At its outer end a breaker boom needs a fork for the elbow pin and an anchorage for the lift cylinder. One plate on each side of the boom's tube does both. Both sides should be the same piece: 120 a year.

Datum is the elbow's centre, on the tube's axis, with distances back along the boom. The tube is 250 mm high with 30 mm corners, and ends 370 mm back. The lift pin lies 560 mm back and 330 mm below. The elbow's boss has a 120 mm spigot and the lift pin's a 130 mm one; each wants 1 mm of gap all round for its jig. An M16 eye bolt for lifting screws in from above, 580 mm back.

The dipper sweeps round the elbow 140 mm from its centre. One plate may take 400 kN at the elbow in any direction in its plane, when the tool is shoved sideways, and 170 kN at the lift pin. The load must not enter the tube at one hard line.

Two heavy pins and a thin tube call for a thick plate that spreads its load. I cut it from 50 mm S355. The holes are 122 and 132 mm, which gives the spigots their gap.

Round the elbow the outline has a radius of 110 mm, clear of the dipper by 30. Beside that hole 400 kN meets 2 × 49 × 50 mm of steel, or 82 MPa. Where the fork deepens to 265 mm, 160 mm back, the same force across the boom bends it at about 110 MPa.

Over the tube the plate's top edge stands 15 mm past the tube's top. The bottom edge stands as far past the tube's bottom 680 mm back, where the plate is about 280 mm high, and from there it drops to the lift pin. It runs back to a point 950 mm from the elbow, so the load passes over gradually. A slot of 325 × 90 mm on the tube's flat side adds about 750 mm of weld.

The M16 hole sits in the middle of the top edge's thickness, so one plate serves left and right. Outer corners are rounded at 20 mm, and cut edges are broken.

The part in OpenSCAD (millimetres):

```openscad
// Head plate. The origin is the boom's foot pin: x runs out along the boom, with the elbow at x = 3600, y is up, and z goes through the plate's thickness.

$fn = 180;
eps = 0.01;

ELBOW = [3600, 0];
LIFT_TOP = [3040, -330];
WELD_GAP = 1;
WELD_STEP = 5;
EDGE_BREAK = 0.5;  // cut edges that a hand meets are ground off at 45 degrees before welding and paint, and small cut pieces are tumbled
PITCH = 2;  // M16
PLATE_T = 50;
PLATE_HALF = 140;
SLOT_W = 90;
EASE = 20;
HEAD_PLATE = [
    [2650, 0],
    [2920, -PLATE_HALF],
    [LIFT_TOP.x, LIFT_TOP.y, 105],
    [3440, -PLATE_HALF],
    [ELBOW.x, ELBOW.y, 110],
    [3280, PLATE_HALF],
    [2890, PLATE_HALF]
];
HEAD_SLOTS = [[3020, 325]];
HEAD_EYE_X = 3020;

// Outside diameters of the welded bosses
BOSS_90 = 130;
LONG_BOSS_90 = 140;

EYE_TAP = 30;

function polar(radius, degrees) = radius * [cos(degrees), sin(degrees)];

function end_radius(c) = len(c) > 2 ? c[2] : 0;

// The direction that the straight edge from a to b faces.
function facing(a, b) =
    let (d = [b.x - a.x, b.y - a.y])
    atan2(d.y, d.x) - asin((end_radius(b) - end_radius(a)) / norm(d)) - 90;

// A plate's outline, anticlockwise. [x, y] is a corner, rounded by ease; [x, y, r] is a round end about that centre.
// The whole outline is drawn in by inset.
function outline(corners, ease, inset = 0) =
    let (n = len(corners))
    [
        for (i = [0 : n - 1])
            let (
                c = corners[i],
                before = facing(corners[(i + n - 1) % n], c),
                after = facing(c, corners[(i + 1) % n]),
                turn = (after - before + 540) % 360 - 180,
                round_end = end_radius(c) > 0,
                r = round_end ? c[2] : sign(turn) * ease,  // negative in an inner corner
                to_centre = round_end ? 0 : r / (1 + cos(turn)),
                centre = [c.x, c.y] - to_centre * (polar(1, before) + polar(1, after)),
                steps = ceil($fn * abs(turn) / 360)
            )
            for (k = [0 : steps])
                centre + polar(r - inset, before + turn * k / steps)
    ];

// A plate with both edges of its outline chamfered.
module plate(corners, ease, t) {
    levels = [[0, EDGE_BREAK], [EDGE_BREAK, 0], [t - EDGE_BREAK, 0], [t, EDGE_BREAK]];
    loops = [for (l = levels) [for (p = outline(corners, ease, l[1])) [p.x, p.y, l[0]]]];
    n = len(loops[0]);
    polyhedron(
        points = [for (loop = loops) for (p = loop) p],
        faces = concat(
            [[for (i = [0 : n - 1]) i]],
            [[for (i = [n - 1 : -1 : 0]) 3 * n + i]],
            [
                for (l = [0 : 2]) for (i = [0 : n - 1])
                    let (j = (i + 1) % n)
                    [l * n + i, (l + 1) * n + i, (l + 1) * n + j]
            ],
            [
                for (l = [0 : 2]) for (i = [0 : n - 1])
                    let (j = (i + 1) % n)
                    [l * n + i, (l + 1) * n + j, l * n + j]
            ]
        ),
        convexity = 6
    );
}

module hole(at, d) {
    translate([at.x, at.y, -eps])
        cylinder(d = d, h = PLATE_T + 2 * eps);
}

module slot_ends(length) {
    hull()
        for (side = [-1, 1])
            translate([side * (length - SLOT_W) / 2, 0, 0])
                children();
}

// A slot through the plate, chamfered on both faces.
module slot(x, length) {
    translate([x, 0, 0]) {
        slot_ends(length)
            translate([0, 0, -eps])
                cylinder(d = SLOT_W, h = PLATE_T + 2 * eps);
        slot_ends(length)
            translate([0, 0, -eps])
                cylinder(r1 = SLOT_W / 2 + EDGE_BREAK + eps, r2 = SLOT_W / 2, h = EDGE_BREAK + eps);
        slot_ends(length)
            translate([0, 0, PLATE_T - EDGE_BREAK])
                cylinder(r1 = SLOT_W / 2, r2 = SLOT_W / 2 + EDGE_BREAK + eps, h = EDGE_BREAK + eps);
    }
}

// A blind tapped hole: the thread, and three pitches of drilled hole, with the drill's point.
module tapped(d, depth, pitch) {
    drill = d - pitch;
    deep = depth + 3 * pitch;
    rotate_extrude()
        polygon([
            [0, -eps],
            [d / 2, -eps],
            [d / 2, depth],
            [drill / 2, depth],
            [drill / 2, deep],
            [0, deep + drill / 2 / tan(59)]
        ]);
}

function seat(outside) = outside - 2 * WELD_STEP + 2 * WELD_GAP;

difference() {
    plate(HEAD_PLATE, EASE, PLATE_T);
    for (s = HEAD_SLOTS)
        slot(s[0], s[1]);
    hole(LIFT_TOP, seat(LONG_BOSS_90));
    hole(ELBOW, seat(BOSS_90));
    translate([HEAD_EYE_X, PLATE_HALF, PLATE_T / 2])
        rotate([90, 0, 0])
            tapped(16, EYE_TAP, PITCH);
}
```
